Background: a winch pays out the power cable of a small tethered aircraft and winds it in again. This is the body on which the cable is wound.

Requirements
- Cable: 2.4 mm thick, 100 m, laid in even layers by a guide. It must not be wound on less than 50 mm diameter. While wound it gets warm, and a fan blows on it.
- Shaft: 12 mm, with a flat at the drum's middle. The cable's inner end enters the shaft 38 mm to one side of the middle, through a 5 mm hole in line with the flat.
- Bearing housings leave 112 mm along the shaft. Nothing else comes within 72 mm of the axis.
- Torque: 3 N m, 6 N m at peak.
- Yearly need: 20.

I turn it in one piece from 6061 bar. Aluminium is light to start and stop, and it carries heat out of the coil; a printed drum would keep it in.

The core is 70 mm, above the cable's limit. Between the flanges there are 98 mm, room for 40 turns (96 mm) with a little play. Ten layers reach 118 mm, and 400 turns at a mean of 94 mm hold 118 m. The flanges are 130 mm across, so they stand 6 mm above the full coil. At 108 mm overall the drum keeps 2 mm from each bearing housing.

An M8 set screw goes through the core onto the shaft's flat; it is tightened before the cable covers it. A 5 mm hole, 38 mm from the middle, leads the cable's end into the shaft.

The cable turns through a right angle over the mouth of the 5 mm hole and is wound across that of the M8 hole. Sharp edges there would cut into its insulation, so the first mouth has a radius of 6 mm and the second one of 1 mm, both polished. Over 6 mm the cable's centre line bends at 7.2 mm, three times its thickness; a smaller radius would kink it. The wider mouth ends 2.5 mm short of the flange.

CAD program (build123d, mm):

```python
"""Drum."""

from build123d import *

DRUM_D = 130
DRUM_CORE = 70
DRUM_W = 108
DRUM_FLANGE = 5
DRUM_SHAFT = 12
LEAD_Z = -38
LEAD_D = 5
SCREW_MOUTH, LEAD_MOUTH = 1, 6  # radii where the tether bears on the holes' edges, polished
UP = (Align.CENTER, Align.CENTER, Align.MIN)
CUT = Mode.SUBTRACT


def at(x, y, z, way=(0, 0, 1), across=None):
    """The place whose z axis points that way."""
    across = across or ((1, 0, 0) if abs(way[0]) < 1e-9 else (0, 1, 0))
    return Plane((x, y, z), x_dir=across, z_dir=way).location


def turned(*section):
    """A solid of revolution about z, from its half section (radius, z)."""
    with BuildPart() as part:
        with BuildSketch(Plane.XZ):
            Polygon(*section, align=None)
        revolve(axis=Axis.Z)
    return part.part


half, r, core, bore = DRUM_W / 2, DRUM_D / 2, DRUM_CORE / 2, DRUM_SHAFT / 2
with BuildPart() as drum:
    add(turned((bore, -half), (r, -half), (r, DRUM_FLANGE - half), (core, DRUM_FLANGE - half), (core, half - DRUM_FLANGE), (r, half - DRUM_FLANGE), (r, half), (bore, half)), rotation=(0, 0, 180))  # the seam of its faces lies opposite the holes
    for d, z, mouth in ((8, 0, SCREW_MOUTH), (LEAD_D, LEAD_Z, LEAD_MOUTH)):  # for the set screw, and for the tether's inner end
        with Locations(at(0, 0, z, (1, 0, 0))):
            Cylinder(d / 2, r, align=UP, mode=CUT)
        fillet(drum.edges().filter_by(lambda e: e.bounding_box().min.X > core - 1).sort_by(Axis.Z)[0], mouth)  # the new hole's edge on the core

result = drum.part
```
